Where the lead leaves our servo it must be gripped, so that a tug never reaches the solder joints. Datum: the point where the lead's axis crosses the outside of the end wall.

The lead is a flat ribbon of three wires, 4.2 × 1.4 mm. The wall is 1.2 mm thick and has a notch 6 mm wide, from 1.5 below the datum to 3.55 above it, closed when the case is screwed together. Inside, the wall thickens in a curve on both sides of the notch, to 1.7 mm at 4 mm from the middle. Inside, a circuit board lies 2.5 mm above the datum, starting 1.4 mm in from the outer face; please keep it from rattling.

Outside, stay short and low: the servo's 40 mm body, with its base 4 mm below the datum and this on its end, has to tilt through a 41 mm opening in 3 mm plate. Expect dust and some gear grease. 10,000 a year.

It has to be squeezed and resist grease, so it is nitrile rubber, moulded round a blade that forms the lead's channel.

The clamping comes from the case. The neck is 5.55 mm high for a 5.05 mm notch, so closing the case presses it by 0.25 at each end onto the ribbon. The channel is 1.2 mm high against the ribbon's 1.4, which adds grip.

Flanges 8 mm wide on both sides of the 6 mm notch stop it from being pulled out or pushed in. The inner one slopes back over 0.4 mm, to follow the wall where it thickens beside the notch. It rises 2.9 mm above the datum, 0.4 more than the board's underside, and so presses the board up and keeps it quiet.

Outside, the nose is only 3 mm long and 3 mm high, and narrows to 6 mm, to help the servo tilt into its opening.

CAD program (CadQuery, mm):

```python
"""Strain relief. Drawn free: the case squeezes its neck onto the lead, and its inner flange keeps the board from rattling.

Its origin is where the lead crosses the outside of the end wall."""

import cadquery as cq

Z_LOW_SEAM = 7.5
SEAM_GAP = 0.05
LIP_H = 1
WALL = 1.2
Z_WELL = 2.5
Z_LOW_LIP = Z_LOW_SEAM - LIP_H
Z_BOARD = Z_LOW_LIP
WIRE_D = 1.4
RELIEF_W, RELIEF_H, RELIEF_FLANGE, RELIEF_NOSE, RELIEF_PLAY, RELIEF_SLOPE = 6, 3, 1, 3, 0.1, 0.4
RELIEF_SQUEEZE, BOARD_SQUEEZE, LEAD_GRIP = 0.25, 0.4, 0.1  # the neck at each end of its notch, the flange on the board, the channel on the lead
Z_RELIEF_NOTCH = Z_LOW_SEAM + SEAM_GAP


def level(z):
    return cq.Workplane("XY", origin=(0, 0, z))


def channel_outline():
    """The strain relief's channel, flatter than the ribbon that it grips."""
    return cq.Workplane("YZ").slot2D(3 * WIRE_D, WIRE_D - 2 * LEAD_GRIP)


def symmetric_prism(half, z_top):
    outline = [(x, -y) for x, y in half] + half[::-1]
    return level(-RELIEF_H / 2).polyline(outline).close().extrude(z_top - Z_WELL)


neck, flange, inner = RELIEF_W / 2, RELIEF_W / 2 + RELIEF_FLANGE, WALL + RELIEF_PLAY
nose = [(-RELIEF_NOSE, neck), (-RELIEF_FLANGE, flange), (0, flange), (0, neck), (inner, neck)]
anchor = [(inner, neck), (inner + RELIEF_SLOPE, flange), (inner + RELIEF_SLOPE + RELIEF_FLANGE, flange)]

neck_block = (
    level(-RELIEF_H / 2 - RELIEF_SQUEEZE)
    .center(inner / 2, 0)
    .box(inner, RELIEF_W, Z_RELIEF_NOTCH - Z_WELL + 2 * RELIEF_SQUEEZE, centered=(True, True, False))
)

result = (
    symmetric_prism(nose, Z_WELL + RELIEF_H)
    .union(symmetric_prism(anchor, Z_BOARD + BOARD_SQUEEZE))
    .union(neck_block)
    .cut(channel_outline().extrude(RELIEF_NOSE, both=True))
)
```
